- Guides the neck of a height-adjustable headrest behind a backrest.
- Datum: axis of the M8 clamp screw, which comes from the rear; heights run along the neck.
- The neck is a steel tube 25 mm deep and 70 mm wide. Its lower end moves from −177 to −47 mm. The screw passes through a slot in its rear wall and presses its front wall forward.
- The guide stands on a flat steel strip that ends at +38 mm, between two steel side plates 75 mm apart.
- Worst load: a head's 130 N, square to the headrest, 309 mm above the datum with the neck fully up.
- Indoors, adjusted by hand. 300 a year.

The neck is a rectangular tube, so its guide can be one too: a length of 75 x 30 mm box section in S235, sawn off and drilled once. It fills the space between the side plates and is welded to the strip.

With 2 mm walls the inside is 71 x 26 mm. That leaves the neck 0.5 mm a side across. The 1 mm of play in depth is taken up by the screw, which presses the neck against the guide's front wall.

The guide is 155 mm long, from −117 to +38 mm, level with the strip's end. Fully up, the neck still has 85 mm inside. The head pushes the neck back, away from the front wall, so the screw holds it first, with up to 130 x 356 / 47 = 985 N, while the neck's lower end presses on the guide's front wall with up to 985 - 130 = 855 N. Once the neck has tipped through the 1 mm of play, the guide's mouth bears too, with at most 130 x 356 / 85 = 540 N. Both loads on the guide are modest for a closed steel section. A 9 mm hole in the rear wall lets the M8 screw through; its thread is outside the guide.

The model, in build123d:

```python
"""Neck guide.

The origin is the middle of its lower end, 117 mm below the clamp screw's axis; x points forward, y across, z up along the neck.
GUIDE_LOW, MAST_KNOB and MAST_L are heights from a point 192 mm below that axis.
"""

from build123d import *

BACK_T = 2
SPINE_W = 75
MAST_L = 230
GUIDE_D, GUIDE_LOW, MAST_KNOB = 30, 75, 192
NX = (-1, 0, 0)
ABOVE = (Align.CENTER, Align.CENTER, Align.MIN)
CUT = Mode.SUBTRACT
DRILLED = []  # the hole table: every hole feature notes itself here


def box_section(w, h, wall, r):
    with BuildSketch() as s:
        RectangleRounded(w, h, r)
        if r > wall:
            RectangleRounded(w - 2 * wall, h - 2 * wall, r - wall, mode=CUT)
        else:
            Rectangle(w - 2 * wall, h - 2 * wall, mode=CUT)
    return s.sketch


def rounds(points, along, d, length, mode=Mode.ADD):
    with Locations(*[Plane(p, z_dir=along) for p in points]):
        Cylinder(d / 2, length, align=ABOVE, mode=mode)


def holes(points, out, d, depth, kind="drill", **more):
    """Holes that start at the points, on a face that looks toward out."""
    DRILLED.extend(dict(at=tuple(p), out=tuple(out), d=d, depth=depth, kind=kind, **more) for p in points)
    rounds(points, -Vector(out), d, depth, CUT)


def guide_profile():
    return box_section(GUIDE_D, SPINE_W, BACK_T, 2)


with BuildPart() as p:
    extrude(guide_profile(), MAST_L - GUIDE_LOW)
    holes([(-GUIDE_D / 2, 0, MAST_KNOB - GUIDE_LOW)], NX, 9, BACK_T)

result = p.part
```
